Two joint drives meet in a robot's left shoulder. One swings the arm fore and aft; the second, carried by the first, lifts it sideways. This part joins them.

- Datum: centre of the first drive's output face. Y points out along its axis, which rises 25 degrees outward; x points forward, and z up, leaning inward by the same 25 degrees.
- First drive's output: pilot 26; six M4 threads on a 40 circle at 30, 90 ... degrees; one 5 mm dowel on that circle at x -20, standing out 4. A 4 mm lead comes out of its middle and runs back between this part and the second drive.
- Second drive: axis along x through y 56.5, z -16.5. Its mounting face lies at x 22 and its 82 mm body behind that. Pilot 68, 3 high; six M3 on a 76 circle, the first turned 25 degrees from z toward y. Two more screw heads, 5.5 across, stand on that circle at 90 degrees to the first.
- Its output, 55 across, turns inside the pilot and has its face at x 30; the link on it turns from there forward.
- Peak torque: 75 N m about either axis.
- 150 a year.

The axes lie at right angles, so the shape is an angle of two plates: one 8 thick on the first output, one 7 thick in front of the second drive. Seven leaves 1 mm to the link that turns from x 30.

The worst case is the fore-and-aft torque, which twists the front plate where it leaves the corner. There it is about 67 wide, so the shear is 3 x 75,000 / (67 x 7²) = 69 MPa. The lifting torque acts in that plate's own plane and matters less. 7075-T6 carries both without a gusset, which the drive's body would leave little room for.

I mill it in one piece; a bolted corner would need flanges and could slip. The front plate ends in a ring of 88 diameter round the 68 bore. Its M3 heads are sunk 3.2, clear of the turning link, and two 6 mm holes pass over the drive's own screw heads. The dowel hole is blind, 6 deep.

CAD program (build123d, mm):

```python
"""Left shoulder bracket."""

import math
from dataclasses import dataclass
from functools import cache
from build123d import *

PIN_SLIP = 0.03  # where a link slides onto two or more of a drive's dowels, its holes are reamed so much over
LEAD = 0.4  # lead-in chamfer
CLEARANCE = {2.5: 2.9, 3: 3.4, 4: 4.5, 5: 5.5, 6: 6.6}  # ISO 273 medium
COUNTERBORE = {2.5: 5, 3: 6, 4: 7.5, 5: 9, 6: 11}


def polar(radius, angle, centre=(0, 0)):
    return centre[0] + radius * math.cos(math.radians(angle)), centre[1] + radius * math.sin(math.radians(angle))


def circle_of(diameter, count, start=0, centre=(0, 0)):
    return [polar(diameter / 2, start + k * 360 / count, centre) for k in range(count)]


def both(spots):
    """Spots and their mirror images about the first coordinate."""
    return [(way * spot[0], *spot[1:]) for spot in spots for way in (1, -1)]


def belt(circles, inset=0):
    """The face inside a belt that runs anticlockwise round circles (x, y, radius); one of negative radius presses in from outside."""
    insets = inset if isinstance(inset, list) else [inset] * len(circles)
    wheels, runs, edges = [(Vector(x, y), r - i) for (x, y, r), i in zip(circles, insets)], [], []
    for (a, ra), (b, rb) in zip(wheels, wheels[1:] + wheels[:1]):
        out = (b - a).normalized().rotate(Axis.Z, -math.degrees(math.acos((ra - rb) / (b - a).length)))
        runs.append((a + out * ra, b + out * rb))
    for before, run in zip(runs[-1:] + runs, runs):
        edges += [Edge.make_tangent_arc(before[1], before[1] - before[0], run[0]), Edge.make_line(*run)]
    return Face(Wire(edges))


PLANES = {"Z": lambda at: Plane.XY.offset(at), "Y": lambda at: Plane.XZ.offset(-at), "X": lambda at: Plane.YZ.offset(at)}
AXES = {"X": Vector(1, 0, 0), "Y": Vector(0, 1, 0), "Z": Vector(0, 0, 1)}


def prism(face, axis, start, end, mode=Mode.ADD):
    """Extrudes a face, drawn in the two other coordinates, along an axis."""
    extrude(PLANES[axis](start) * face, abs(end - start), dir=AXES[axis] * (end - start), mode=mode)


def chamfered(corners):
    """A lathe outline of (diameter, z) or (diameter, z, chamfer) corners, as (radius, z) points."""
    points, plain = [], [Vector(c[0] / 2, c[1]) for c in corners]
    for k, corner in enumerate(corners):
        here, ends = plain[k], (plain[k - 1], plain[(k + 1) % len(plain)])
        points += [here + (end - here).normalized() * corner[2] for end in ends] if len(corner) > 2 else [here]
    return [(p.X, p.Y) for p in points]


def turned(corners, plane=Plane.XY, mode=Mode.ADD):
    """Revolves a lathe outline about the plane's normal."""
    with BuildSketch(Plane(plane.origin, x_dir=plane.x_dir, z_dir=-plane.y_dir)) as outline:
        with BuildLine():
            Polyline(*chamfered(corners), close=True)
        make_face()
    revolve(outline.sketch, Axis(plane.origin, plane.z_dir), mode=mode)


def holes(plane, spots, steps, point=False):
    """Holes into the face that plane lies on; steps are (diameter, depth), and point leaves a drill's tip."""
    if not spots:
        return
    corners, top = [(0, 0)], 0
    for diameter, depth in steps:
        corners, top = corners + [(diameter, -top), (diameter, -depth)], depth
    with BuildPart(mode=Mode.PRIVATE) as drill:
        turned(corners + [(0, -top - point * steps[-1][0] / 2 * math.tan(math.radians(20)))])
    add([plane.location * Pos(*spot) * drill.part for spot in spots], mode=Mode.SUBTRACT)


def cleared(plane, spots, size, depth, sunk=0):
    """Clearance holes, with a counterbore for the head where sunk is given."""
    holes(plane, spots, [(COUNTERBORE[size], sunk)] * bool(sunk) + [(CLEARANCE[size], depth)])


def bored(plane, diameter, depth, at=(0, 0), lead=LEAD):
    """A seat with a lead-in."""
    turned([(0, 0), (diameter + 2 * lead, 0), (diameter, -lead), (diameter, -depth), (0, -depth)], plane.shift_origin(plane.from_local_coords(at)), Mode.SUBTRACT)


RING_TEETH, PLANETS = 84, 3
COLLAR = 1.5  # of the carrier, behind the output bearing
RUNNING_GAP = 0.5  # between faces that pass each other
END_PLAY, SHIM = 0.3, 0.2  # at each face of a planet, and the hardened shims behind the planets
SHIELD = 1.5  # thickness of the end shield's flange
CASE_DOWEL = (4, 28, 5)  # carries a large drive's torque from its ring gear into the link: diameter, length, and how far it stands out
BOARD = 1.6  # FR4
BOARD_ROOM = 3.4  # for the board's parts
COVER_WALL = 2
MOUNT_SCREWS, OUTPUT_SCREWS = 6, 6
OWN_SCREW_ANGLE = 90  # the two screws that close the drive, whose heads clock it in its link


@dataclass(frozen=True)
class Stage:
    sun: int
    planet: int

    ratio = property(lambda s: 1 + RING_TEETH / s.sun)
    centres = property(lambda s: (RING_TEETH - s.planet) / 2)  # in modules
    shift = property(lambda s: s.centres - (s.sun + s.planet) / 2)  # of the sun


FIRST, OUTPUT = Stage(18, 33), Stage(27, 28)


@dataclass(frozen=True)
class Connector:
    name: str
    socket: tuple  # along the lead, across, high
    plug: tuple
    pins: tuple  # x, y, hole: plus, minus and two signals


XT30 = Connector("Drive", (6, 14, 6), (14, 16, 8), ((0, -4.5, 1.9), (0, 0.5, 1.9), (-1, 4.8, 0.9), (1, 4.8, 0.9)))  # XT30 (2+2), poles 5 apart


@dataclass(frozen=True)
class Drive:
    name: str
    family: str
    gears: str  # whose output stage and output bearing it has
    outside: float
    bolts: float  # bolt circle at both ends of the housing
    screw: float
    pilot: float
    cap: tuple  # z of the pilot's top and of the cap's back
    bearing: tuple  # crossed-roller bearing: bore, outside, width
    bearing_front: float
    flange: tuple  # output flange: diameter, height of its face
    output: tuple  # output face: pilot, bolt circle, screw, dowel
    dowels: tuple  # in that face: length, how far they stand out, angles
    case_dowels: int
    module: float
    ring: tuple  # ring gear: outside of the rim, thickness of the flange
    cage: tuple  # needle cage of an output planet: bore, outside, and its width, which is the teeth's
    pin: tuple  # its pin: shank, the shank's length, bore
    first_cage: tuple
    first: tuple  # first stage: width of the teeth, thickness of the carrier, length of the pins
    planet_holes: tuple  # lighten the first planets: circle, diameter, count
    rotor_bearing: tuple  # bore, outside, width
    bearing_span: float  # from the first rotor bearing to the second
    web: float  # of the rotor hub
    sun_bore: float  # of the output sun
    tube: float
    motor: tuple  # stator outside, air gap diameter, rotor bore, height of the end windings
    stack: float
    slots: int
    cover_screws: int
    connector: Connector
    socket_radius: float
    torque: tuple  # of the motor, rated and peak
    cable: float

    bearing_back = property(lambda d: d.bearing_front - d.bearing[2])
    carrier_back = property(lambda d: d.bearing_back - COLLAR)
    housing_front = property(lambda d: d.cap[1] - d.ring[1])
    planet_front = property(lambda d: d.carrier_back - END_PLAY)
    first_carrier_front = property(lambda d: d.planet_front - d.cage[2] - 2 * END_PLAY)
    first_front = property(lambda d: d.first_carrier_front - d.first[1] - END_PLAY)
    shield_front = property(lambda d: d.first_front - d.first[0] - END_PLAY)
    ring_back = property(lambda d: d.shield_front + 0.1)
    shield_floor = property(lambda d: d.first_front - d.first_cage[2] - END_PLAY - SHIM)
    boss_back = property(lambda d: d.shield_floor - d.bearing_span - d.rotor_bearing[2])
    stack_front = property(lambda d: d.shield_front - SHIELD - RUNNING_GAP - d.motor[3])
    stack_back = property(lambda d: d.stack_front - d.stack)
    board_front = property(lambda d: d.stack_back - d.motor[3] - 1)
    board_back = property(lambda d: d.board_front - BOARD)
    housing_back = property(lambda d: d.board_back - BOARD_ROOM + COVER_WALL)
    rim_back = property(lambda d: d.housing_back - COVER_WALL)
    back = property(lambda d: d.rim_back - COVER_WALL)
    board = property(lambda d: d.motor[0] + 2)
    board_bore = property(lambda d: d.tube + 2)
    mount_spots = property(lambda d: circle_of(d.bolts, MOUNT_SCREWS))
    own_spots = property(lambda d: circle_of(d.bolts, 2, OWN_SCREW_ANGLE))
    case_dowel_spots = property(lambda d: [polar(d.bolts / 2, angle) for angle in (30, 210, 150, 330)[:d.case_dowels]])
    cover_spots = property(lambda d: circle_of(d.bolts, d.cover_screws, 180 / d.cover_screws))
    output_spots = property(lambda d: circle_of(d.output[1], OUTPUT_SCREWS, 30))
    dowel_spots = property(lambda d: [polar(d.output[1] / 2, angle) for angle in d.dowels[2]])
    dowel_hole = property(lambda d: d.output[3] + PIN_SLIP * (len(d.dowel_spots) > 1))  # in the next link
    dowel_end = property(lambda d: d.flange[1] + d.dowels[1] - d.dowels[0])
    planet_spots = property(lambda d: circle_of(2 * d.module * OUTPUT.centres, PLANETS))
    first_spots = property(lambda d: circle_of(2 * d.module * FIRST.centres, PLANETS))
    lead_spots = property(lambda d: [polar(d.motor[1] / 2 + 3.5, 180 + 30 * k) for k in (-1, 0, 1)])
    sensor_spots = property(lambda d: both([(1.3, d.motor[1] / 2 + 3.5)]))  # as the board sees them


SHOULDER = Drive("Shoulder", "Small", "Small", outside=82, bolts=76, screw=3, pilot=68, cap=(3, -10), bearing=(50, 66, 8), bearing_front=-1, flange=(55, 8), output=(26, 40, 4, 5),
                 dowels=(16, 4, (180,)), case_dowels=0, module=0.6, ring=(56, 2), cage=(8, 11, 8), pin=(7, 9, 3), first_cage=(4, 7, 7), first=(3.5, 3, 10), planet_holes=(0, 0, 0),
                 rotor_bearing=(9, 17, 4), bearing_span=5, web=1.5, sun_bore=11, tube=6, motor=(68, 50, 42, 3.5), stack=18, slots=18,
                 cover_screws=6, connector=XT30, socket_radius=25, torque=(1.2, 3.7), cable=4)
SHOULDER_TILT = 25
ROLL_AT = (-5.5, 56.5, -16.5)  # from the shoulder pitch flange


def seat_plate(d):
    """Thickness of a link's plate round the drive's flange."""
    return d.flange[1] - 1


def drive_seat(d, plane, thick=None, sunk=None, extra=0):
    """Pilot bore, dowel holes and counterbored holes in the plate that stands on the plane, for a drive under it; extra mounting screws stand in for the drive's own."""
    thick = thick or seat_plate(d)
    top = plane.offset(thick)
    bored(plane.reverse(), d.pilot, thick)
    holes(plane.reverse(), d.case_dowel_spots, [(CASE_DOWEL[0], CASE_DOWEL[2] + 0.5)], point=True)
    cleared(top, d.mount_spots + d.own_spots[:extra], d.screw, thick, sunk or d.screw + 0.2)
    holes(top, d.own_spots[extra:], [(COUNTERBORE[d.screw], thick)])


def output_seat(d, plane, thick, sunk=0, pilot_depth=None):
    """Pilot bore, dowel holes and screw holes in the plate that stands on an output flange."""
    bored(plane.reverse(), d.output[0], pilot_depth or thick)
    cleared(plane.offset(thick), d.output_spots, d.output[2], thick, sunk)
    holes(plane.reverse(), d.dowel_spots, [(d.dowel_hole, min(thick - 2, 7) if thick > 7 else thick)], point=thick > 7)


ARM_PLATE, ARM_RING = 8, 44
BRACKET_FACE = Plane((0, 0, 0), x_dir=(1, 0, 0), z_dir=(0, 1, 0))
SHOULDER_ROLL_SEAT = Plane((22, *ROLL_AT[1:]), x_dir=(0, math.sin(math.radians(SHOULDER_TILT)), math.cos(math.radians(SHOULDER_TILT))), z_dir=(1, 0, 0))


@cache
def make_left_shoulder_bracket():
    back = SHOULDER_ROLL_SEAT.origin.X
    front = back + seat_plate(SHOULDER)
    with BuildPart() as bracket:
        prism(belt([(0, 0, 30), (front - 1, -29, 1), (front - 1, 29, 1)]), "Y", 0, ARM_PLATE)
        prism(belt([(*ROLL_AT[1:], ARM_RING), (3, 30, 3), (3, -30, 3)]), "X", back, front)
        output_seat(SHOULDER, BRACKET_FACE, ARM_PLATE)
        drive_seat(SHOULDER, SHOULDER_ROLL_SEAT)
    return bracket.part


result = make_left_shoulder_bracket()
```
